The crew switches the aircraft on with a gloved finger, in rain, through a 10.4 mm round opening in its 1.6 mm thick top cover. Below the cover's underside, which is the datum, a circuit board's top lies at 10.8 mm and carries a push switch 5 mm high on the opening's axis; the part between finger and switch must return by itself, keep water out and not rest on the switch. Volume: 20,000 a year.

Sealing, springing back and passing on the press can all be done by one piece of moulded silicone.

The cap is 10.5 mm across, a light squeeze in the 10.4 mm opening, and stands 0.6 mm proud of the cover. Beneath it, a stem reaches 5.4 mm below the datum. The switch's top is at 5.8 mm, so 0.4 mm stays free until someone presses.

Round the stem the cap thins to 0.7 mm over a ring 1.5 mm wide. This diaphragm bends, and nothing has to slide through a seal.

A 16 mm flange lies under the cover and is too large to pass the opening. It needs support against the finger, so a skirt 1.5 mm thick at its foot runs down to the board. Its 13 mm bore leaves room for the switch.

The skirt also presses the flange on the cover, and that keeps the rain out: the cap's squeeze of 0.1 mm can't be relied on, as it is less than the usual tolerance of moulded silicone, about 0.2 mm. A skirt just as long as the room for it, 10.8 mm, would press nothing. This one reaches 11.4 mm below the datum, so the cover and the board squeeze it by 0.6 mm, and by 0.4 mm if it is moulded 0.2 mm short. A notch 1 mm wide and 1 mm high in its foot lets the air behind the cap come and go.

The part in CadQuery (millimetres):

```python
"""Power key. A silicone key on its own diaphragm; its skirt stands on the port board and presses the flange on the cover"""

import cadquery as cq

TOP_Z = 409
SKIN = 1.6
PORT_Z = 395
BOARD_T = 1.6
SQUEEZE = 0.6  # of the skirt, between cover and board

foot = PORT_Z + BOARD_T + SKIN - TOP_Z - SQUEEZE
key = (
    cq.Workplane("XZ")
    .polyline([(0, -5.4), (2, -5.4), (2.3, 1.5), (3.8, 1.5), (4, -1.2), (6.2, -1.6), (6.5, foot), (8, foot), (8, 0), (5.25, 0), (5.25, 2.2), (0, 2.2)])
    .close()
    .revolve(360, (0, 0), (0, 1))
    .faces(">Z")
    .edges()
    .fillet(0.5)
)
# notch for the air behind the cap, 1 wide and 1 high
notch = cq.Workplane("XY").box(3, 1, 2).translate((-7.25, 0, foot))

result = key.cut(notch)
```
